Two of these run the length of an eight-outlet power strip, one for line and one for neutral, and each carries up to 16 A continuously in air of 40 °C. With the first outlet's centre as zero and the others every 43 mm up to 301, insulating pegs of 1.9 mm hold the bar 16.5 mm to either side of each centre, and a 2 mm rivet fixes a contact 4.8 mm from each centre, on one side for line and on the other for neutral. The plugs' pin tips end 6.2 mm in front of an earthed wall, from which the bar must keep 3 mm after 0.4 mm of play, and a 1.5 mm2 core is soldered on about 30 mm before the first outlet, from the front; 100,000 a year.

Copper keeps the loss small, and tin keeps it fit for soldering. I shear the bar from half-hard coil 5.5 x 1.4 mm. The weakest place is at a 2.1 hole: 16 / ((5.5 - 2.1) x 1.4) = 3.4 A/mm2.

The thickness suits the gap. With 1.1 mm to the pin tips, the bar leaves 3.7 to the wall, or 3.3 with the play taken up.

Line and neutral need their rivets on opposite sides of the outlet. I pierce both places at every outlet, four holes each with the pegs, so a single part serves both poles and one die makes it.

The bar is 350 long, and its end at the cord turns up by 11 mm toward the front. A 1.8 eye near the tip holds the core for soldering, where an iron and a sleeve can reach it.

The model, in CadQuery:

```python
"""Live bar. Runs from its upturned solder tail at x = 0 toward -x."""

from math import cos, radians
import cadquery as cq

HOUSING_L = 429
OUTLETS, PITCH = 8, 43
LONG_BLANK = 25
TONGUE = 21
ROW_START = -HOUSING_L / 2 + TONGUE + LONG_BLANK
SOCKET_X = [ROW_START + (k + 0.5) * PITCH for k in range(OUTLETS)]
TURN = 45
PINS_APART = 19
PIN_X = PINS_APART / 2 * cos(radians(TURN))
RIVET_AT = 11.5
BAR_W = 5.5
BAR_T = 1.4
BAR_R = 1.2
BAR_START, BAR_L, BAR_TAIL = ROW_START - 7, 350, 11
BAR_HOLE = 2.1
PEG_X, RIVET_X = 16.5, PIN_X - RIVET_AT  # holes to both sides of each outlet, so one bar serves either pole
BAR_HOLES = [BAR_START - x + side * dx for x in SOCKET_X for dx in (PEG_X, RIVET_X) for side in (-1, 1)]
EYE_D, EYE_END = 1.8, 2.5  # solder eyes

bar = (
    cq.Workplane("XZ")
    .polyline([
        (-BAR_L, 0),
        (0, 0),
        (0, BAR_TAIL),
        (-BAR_T, BAR_TAIL),
        (-BAR_T, BAR_T),
        (-BAR_L, BAR_T),
    ])
    .close()
    .extrude(BAR_W / 2, both=True)
    .edges(cq.selectors.NearestToPointSelector((0, 0, 0)))
    .fillet(BAR_R + BAR_T)
    .edges(cq.selectors.NearestToPointSelector((-BAR_T, 0, BAR_T)))
    .fillet(BAR_R)
)
eye = cq.Workplane("YZ").center(0, BAR_TAIL - EYE_END).circle(EYE_D / 2).extrude(-BAR_T)
holes = cq.Workplane("XY").pushPoints([(x, 0) for x in BAR_HOLES]).circle(BAR_HOLE / 2).extrude(BAR_T)

result = bar.cut(eye).cut(holes)
```
